This piece holds a robot's three drives and carries its module stack. Heights are from the motor shafts; "out" is along each motor's line from the centre.

Gearmotors, 12 wide, 10 high, 24 long, lie at 0, 120 and 240°, fronts 42 out, terminals behind; each stalls at 0.094 N m. The base supports the frame at −6.6: at the centre a 9.6 mm column with a 6.7 mm bore, and per motor a 2.2 mm screw at 39 out, 13.6 left, and a 2.4 mm peg at 13.6 right (11.6 at motor 1). A flat clamp lies over each motor at +6 and squeezes a 1.5 mm foam pad on the motor to 1 mm; it has 2.2 mm screws at 33 out, ±9.4, and 2 mm holes at 28.2 out, ±7.6. The module seat rests centrally at +9.1, in a 9.8 mm socket with a 1.4 mm key slot at 0°, and is screwed (2.2 mm) at +9.6, radius 39, 26° clockwise of each motor. An M6 bolt through the centre squeezes everything with 170 N. Yearly need: 10,000.

One ABS moulding keeps the three motors in line with each other. It is flat underneath, so the mould parts there and everything else rises from a 1.6 mm floor.

Each motor drops into a pocket 12.1 mm wide and 24.35 long, with a sloped lead-in over the top millimetre. The side walls take the motor's torque. The rear wall is cut down for the terminals and the front wall for the shaft.

The central column carries the bolt's squeeze between base and seat. At its top it is 9.6 mm outside and 6.7 inside, or 37 mm², so 170 N gives 4.6 MPa. A rib on the column is the seat's key.

Pegs with lead-ins locate the clamps before their screws go in. The peg hole at motor 1 is 2 mm out of step, so the frame can't go in turned by 120°. An upright rib stiffens the ears that carry the frame's screws.

The part in build123d (millimetres):

```python
"""Motor frame."""

import functools
import math
from build123d import *

DRAFT = 1.0
RIB = 1.4
LEAD = 0.3  # lead-in of the small holes
SMALL_PILOT = 1.7
SMALL_CLEAR = 2.4
SMALL_BOSS = 4.6
BOLT_CLEAR = 6.7
WHEEL_ANGLES = (0, 120, 240)
SEAT_Z = 15.1
EAR_R = 39.0
SEAT_EAR_ANGLE = -26
SEAT_EAR_Z = 9.6
SEAT_HUB = 2.6
SEAT_KEY = 1.2
MOTOR_WIDTH = 12.0
MOTOR_HEIGHT = 10.0
MOTOR_LENGTH = 24.0
MOTOR_X = 42.0
FRAME_Z, FRAME_POST_X, FRAME_POST_Y, FRAME_PEG_D, COLUMN_D = -6.6, 39.0, 13.6, 2.4, 9.6
FRAME_PEG_YS = (-11.6, -FRAME_POST_Y, -FRAME_POST_Y)  # one is out of step, so that the frame fits one way only
CLAMP_X, CLAMP_Y, CLAMP_THICK, CLAMP_PEG_X, CLAMP_PEG_Y, CLAMP_PEG_D = 33.0, 9.4, 1.6, 28.2, 7.6, 1.8
PAD_THICK = 1.5
PAD_SQUEEZE = 0.5
CLAMP_Z = MOTOR_HEIGHT / 2 + PAD_THICK - PAD_SQUEEZE
MODULE_HEIGHT = 7.7
DISC_Z = 3.5
DISC_THICK = 0.8
DISC_TOP = DISC_Z + DISC_THICK
COLUMN_TOP_Z = SEAT_Z - MODULE_HEIGHT + DISC_TOP - SEAT_HUB
NUT_BOSS_D = 14.2


def lean(height, draft=DRAFT):
    return abs(height) * math.tan(math.radians(draft))


def place(angle, x, y=0, z=0):
    return Rot(0, 0, angle) * Pos(x, y, z)


DRIVE_PLACES = [Rot(0, 0, angle) for angle in WHEEL_ANGLES]
SEAT_EAR_PLACES = [place(angle + SEAT_EAR_ANGLE, EAR_R) for angle in WHEEL_ANGLES]
FRAME_SCREW_PLACES = [place(angle, FRAME_POST_X, FRAME_POST_Y) for angle in WHEEL_ANGLES]
FRAME_PEG_PLACES = [place(angle, FRAME_POST_X, y) for angle, y in zip(WHEEL_ANGLES, FRAME_PEG_YS)]


def turned(*profile, arc=360):
    """An outline of (r, z) points, revolved about z."""
    with BuildPart() as body:
        with BuildSketch(Plane.XZ.rotated((0, 0, -arc / 2 if arc < 360 else 0))):
            with BuildLine():
                Polyline(*profile, close=True)
            make_face()
        revolve(axis=Axis.Z, revolution_arc=arc)
    return body.part


def post(d, tip, root, draft=DRAFT):
    """A boss or a core pin: d across at the height tip, and wider by its draft toward root."""
    return turned((0, tip), (d / 2, tip), (d / 2 + lean(root - tip, draft), root), (0, root))


def led_in(d, end, mouth, draft=DRAFT, past=0):
    """A hole, d across at the height end, with a lead-in at its mouth, and as wide as that for so far past the mouth."""
    way, r = math.copysign(1, mouth - end), d / 2 + lean(mouth - end, draft)
    return turned((0, end), (d / 2, end), (r, mouth - way * LEAD), (r + LEAD, mouth), *([(r + LEAD + lean(past), mouth + way * past)] if past else []), (0, mouth + way * past))


def peg(d, root, tip):
    """A locating peg with a lead-in."""
    return turned((0, root), (d / 2, root), (d / 2 - 0.03, tip - 0.6), (d / 2 - 0.4, tip), (0, tip))


def drafted(outline, tip, root, angle):
    """The outline lies at the height tip, and its sides lean out toward root."""
    with BuildPart() as body:
        extrude(outline.moved(Pos(0, 0, tip)), amount=abs(root - tip), dir=(0, 0, root - tip))
        if angle:
            draft(body.faces().filter_by(Plane.XY, reverse=True), Plane(origin=(0, 0, tip), z_dir=(0, 0, tip - root)), angle)
    return body.part


def pad(x0, x1, width, tip, root, corner=0, draft=DRAFT):
    """A rib, a pad or a pocket from x0 to x1, of that size at the height tip, and larger by its draft toward root."""
    with BuildSketch() as outline:
        with Locations(((x0 + x1) / 2, 0)):
            if corner:
                RectangleRounded(x1 - x0, width, corner)
            else:
                Rectangle(x1 - x0, width)
    return drafted(outline.sketch, tip, root, draft)


@functools.cache
def make_motor_frame():
    floor_z, ear_x = -MOTOR_HEIGHT / 2, CLAMP_X + 1.3
    rear, front, width = MOTOR_X - MOTOR_LENGTH - 0.3, MOTOR_X + 0.05, MOTOR_WIDTH + 0.1
    with BuildPart() as cradle:
        add(pad(0, front + 1.15, width + 3.2, floor_z, FRAME_Z))
        add(pad(CLAMP_PEG_X - 1.8, CLAMP_X, 2 * CLAMP_PEG_Y + 3.6, floor_z, FRAME_Z, 1.5))
        add(pad(CLAMP_X - 2.8, front, 2 * CLAMP_Y + 5.6, floor_z, FRAME_Z, 2))
        add(pad(ear_x, front + 0.5, 2 * FRAME_POST_Y + 6.4, floor_z, FRAME_Z, 1))
        add(pad(rear - RIB, front + 1.05, width + 2.7, CLAMP_Z, floor_z, draft=0.5))
        add(pad(COLUMN_D / 2 - 0.5, rear - 0.5, 1.2, floor_z + 2.5, floor_z))
        add(pad(ear_x + 0.4, ear_x + 1.8, 2 * FRAME_POST_Y + 4, floor_z + 7, floor_z, draft=0.5))  # stiffens the ears
        # Bosses and pegs for the clamp, and a post for the module seat
        with Locations((CLAMP_X, CLAMP_Y), (CLAMP_X, -CLAMP_Y)):
            add(post(SMALL_BOSS, CLAMP_Z, floor_z, 0.5))
            add(led_in(SMALL_PILOT - 0.1, floor_z + 2, CLAMP_Z, 0.5), mode=Mode.SUBTRACT)
        with Locations((CLAMP_PEG_X, CLAMP_PEG_Y), (CLAMP_PEG_X, -CLAMP_PEG_Y)):
            add(post(CLAMP_PEG_D + 0.6, CLAMP_Z, floor_z, 0.5))
            add(peg(CLAMP_PEG_D, CLAMP_Z, CLAMP_Z + CLAMP_THICK + 0.4))
        with Locations(SEAT_EAR_PLACES[0]):
            add(post(SMALL_BOSS, SEAT_EAR_Z, FRAME_Z, 0.5))
            add(led_in(SMALL_PILOT - 0.1, floor_z + 2, SEAT_EAR_Z, 0.5), mode=Mode.SUBTRACT)
        # The motor's pocket and its lead-in
        add(pad(rear, front, width, floor_z, CLAMP_Z, draft=0.5), mode=Mode.SUBTRACT)
        add(pad(rear, front, width, CLAMP_Z - 1, CLAMP_Z, draft=23), mode=Mode.SUBTRACT)
        # The rear wall is cut down for the terminals, the front wall for the shaft
        add(pad(rear - 3, rear + 1, width - 1, floor_z + 2.5, CLAMP_Z), mode=Mode.SUBTRACT)
        add(pad(front - 1, front + 3, 5, floor_z + 2.5, CLAMP_Z), mode=Mode.SUBTRACT)
    with BuildPart() as frame:
        with Locations(*DRIVE_PLACES):
            add(cradle.part)
        with Locations(*FRAME_SCREW_PLACES):
            add(post(SMALL_CLEAR, FRAME_Z, floor_z), mode=Mode.SUBTRACT)
        with Locations(*FRAME_PEG_PLACES):
            add(post(FRAME_PEG_D + 0.25, FRAME_Z, floor_z), mode=Mode.SUBTRACT)
        # The column carries the seat, and its rib is the seat's key
        add(post(COLUMN_D, COLUMN_TOP_Z, floor_z, 0.5))
        add(pad(COLUMN_D / 2 - 0.5, NUT_BOSS_D / 2, SEAT_KEY, COLUMN_TOP_Z - 0.2, floor_z, draft=0.5))
        add(post(BOLT_CLEAR, COLUMN_TOP_Z, FRAME_Z, 0.5), mode=Mode.SUBTRACT)
    return frame.part


result = make_motor_frame()
```
